Two slits in a toy quadcopter's nose should glow like eyes, lit by lamps on a circuit board behind them. Design what fills the slits. Datum: floor, midway between the front rotors, x sideways, y aft. The slits are 11.5 × 1.8 mm, centred at (±12, 5.9), turned 35° so that their outer ends lie further aft, and cut vertically. The shell is 0.9 mm thick. Its outer surface has its shoulder at x = ±7.5, z = 40 and its crown at z = 44 at y = 0; ±13.8, 41 and 47 at y = 4; ±19, 42.5 and 50.5 at y = 10; ±21.5, 44 and 52.5 at y = 17. A nose lamp fills the middle up to z = 42, ahead of y = 3.7. What you design goes in from inside, without load. We need 50,000 a year.

One piece serves both eyes. A narrow bridge behind the nose lamp joins them, so there is one part to mould, handle and glue, and each eye locates the other.

The material is clear polycarbonate, injection moulded, since it passes light and stands a knock on the nose.

The band follows the inside of the shell with 0.05 mm left for glue, and is about 1.15 mm thick. Its foot is at z = 40.5 mm. The bridge starts at y = 4.4 mm, behind the lamp.

On each side a raised bar, 11.3 × 1.6 mm, fills the slit with 0.1 mm of play all round. It stands 0.3 mm proud of the shell, so the eye catches light from the side as well. The bars rise vertically, like the slits, so the lens pushes straight up into place.

The model, in build123d:

```python
"""Eye lens."""

import math
from functools import cache
from build123d import *

WALL = 0.9
GAP = 0.1
GLUE_GAP = 0.05
BACK = [(-2, 3.6, 35.5, 3.1, 39.5, 42), (0, 8.5, 35.5, 7.5, 40, 44), (4, 15, 34, 13.8, 41, 47), (10, 20, 30, 19, 42.5, 50.5),
        (17, 22.5, 29, 21.5, 44, 52.5), (26, 23, 29, 22, 44.5, 53.2), (45, 21, 29, 20, 43, 52), (62, 18, 30, 17, 40.5, 49.5),
        (86, 13.2, 31, 12.3, 39, 45.5), (106, 8.4, 32, 7.5, 40, 43.4), (116, 7, 32, 6.2, 40.7, 43.2), (126, 7, 32, 6.2, 40.7, 43.2)]
EYE_AT, EYE_ANGLE, EYE_LENGTH, EYE_WIDTH = (12, 5.9), 35, 11.5, 1.8
EYE_BAND, EYE_FOOT, EYE_WALL = [(0, 4.4), (5.6, 4.4), (6.4, 0.8), (18.6, 9), (16.6, 12.2), (6.4, 7), (0, 7)], 40.5, 1.2


def slot(length, width, z0, z1):
    with BuildPart() as cut:
        with BuildSketch(Plane.XY.offset(z0)):
            SlotOverall(length, width)
        extrude(amount=z1 - z0)
    return cut.part


def both(shape):
    return [shape, shape.mirror(Plane.YZ)]


def eased(rows, count):
    """Rows at even steps, on curves that pass through the given ones and never overshoot them."""
    steps = [math.hypot(b[0] - a[0], max(abs(v - u) for u, v in zip(a[1:], b[1:]))) ** 0.6 for a, b in zip(rows, rows[1:])]
    rates = [[(v - u) / h for u, v in zip(a, b)] for a, b, h in zip(rows, rows[1:], steps)]
    slopes = [rates[0], *([2 * p * q / (p + q) if p * q > 0 else 0 for p, q in zip(a, b)] for a, b in zip(rates, rates[1:])), rates[-1]]
    out = []
    for i in range(count):
        s, k = i * sum(steps) / (count - 1), 0
        while k < len(steps) - 1 and s > steps[k]:
            s, k = s - steps[k], k + 1
        t, h = s / steps[k], steps[k]
        out.append([(1 + 2 * t) * (1 - t) ** 2 * a + t * (1 - t) ** 2 * h * p + t * t * (3 - 2 * t) * b + t * t * (t - 1) * h * q
                    for a, b, p, q in zip(rows[k], rows[k + 1], slopes[k], slopes[k + 1])])
    return out


def arch(y, half, rim, crease_x, crease_z, crown, past):
    """A section across Y: two leaning sides, which run on past the rim, and a crowned roof between the creases."""
    shoulder = crease_z + 0.8 * (crown - crease_z)
    roof = [(crease_x, crease_z), (0.86 * crease_x, shoulder), (0.4 * crease_x, (32 * crown - 2 * crease_z - 10 * shoulder) / 20)]
    side = [(half + 0.2, rim - past), (half - 0.15, (rim - past + crease_z) / 2), (crease_x, crease_z)]
    at = lambda points, hand: [(hand * x, y, z) for x, z in points]
    return Wire([Edge.make_bezier(*at(side, 1)), Edge.make_bezier(*at(roof, 1), *at(roof[::-1], -1)),
                 Edge.make_bezier(*at(side[::-1], -1)), Edge.make_line(*at(side[:1], -1), *at(side[:1], 1))])


def body(rows, inset=0.0):
    """A smooth solid along Y through the rows, or the one that lies `inset` inside it."""
    up = math.copysign(1, rows[0][5] - rows[0][2])
    rows = eased(rows, 2 * len(rows))
    sections = []
    for k, (y, half, rim, crease_x, crease_z, crown) in enumerate(rows):
        a, b = rows[max(k - 1, 0)], rows[min(k + 1, len(rows) - 1)]
        slope = [(v - u) / (b[0] - a[0]) for u, v in zip(a, b)]
        along = inset * (1 if k == 0 else -1 if k == len(rows) - 1 else slope[1] / math.hypot(1, slope[1]))
        moved = lambda i, size, way: size + slope[i] * along - way * inset * math.hypot(1, slope[i])
        sections.append(arch(y + along, moved(1, half, 1), rim, moved(3, crease_x, 1), crease_z - 0.5 * up * inset, moved(5, crown, up), up * (2.5 + inset)))
    return Solid.make_loft(sections)


@cache
def back(inset=0.0):
    return body(BACK, inset)


def plan(*curves, z0=36):
    """An upright prism whose outline is the curves, joined by lines."""
    with BuildPart() as prism:
        with BuildSketch(Plane.XY.offset(z0)):
            with BuildLine():
                for points, following in zip(curves, curves[1:] + curves[:1]):
                    if len(points) > 1:
                        Spline(*points)
                    if points[-1] != following[0]:
                        Line(points[-1], following[0])
            make_face()
        extrude(amount=60 - z0, dir=(0, 0, 1))
    return prism.part


def flipped(points):
    return [(-x, y) for x, y in points[::-1]]


def eye_prisms(play=0.0, z0=EYE_FOOT):
    return both(Pos(*EYE_AT) * Rot(0, 0, EYE_ANGLE) * slot(EYE_LENGTH - 2 * play, EYE_WIDTH - 2 * play, z0, 55))


with BuildPart() as lens:
    add(back(WALL + GLUE_GAP))
    add(plan(*([point] for point in EYE_BAND[1:-1] + flipped(EYE_BAND[1:-1])), z0=EYE_FOOT), mode=Mode.INTERSECT)
    add([back(-0.3) & prism for prism in eye_prisms(GAP, EYE_FOOT + 0.5)])
    add(back(WALL + EYE_WALL), mode=Mode.SUBTRACT)

result = lens.part
```
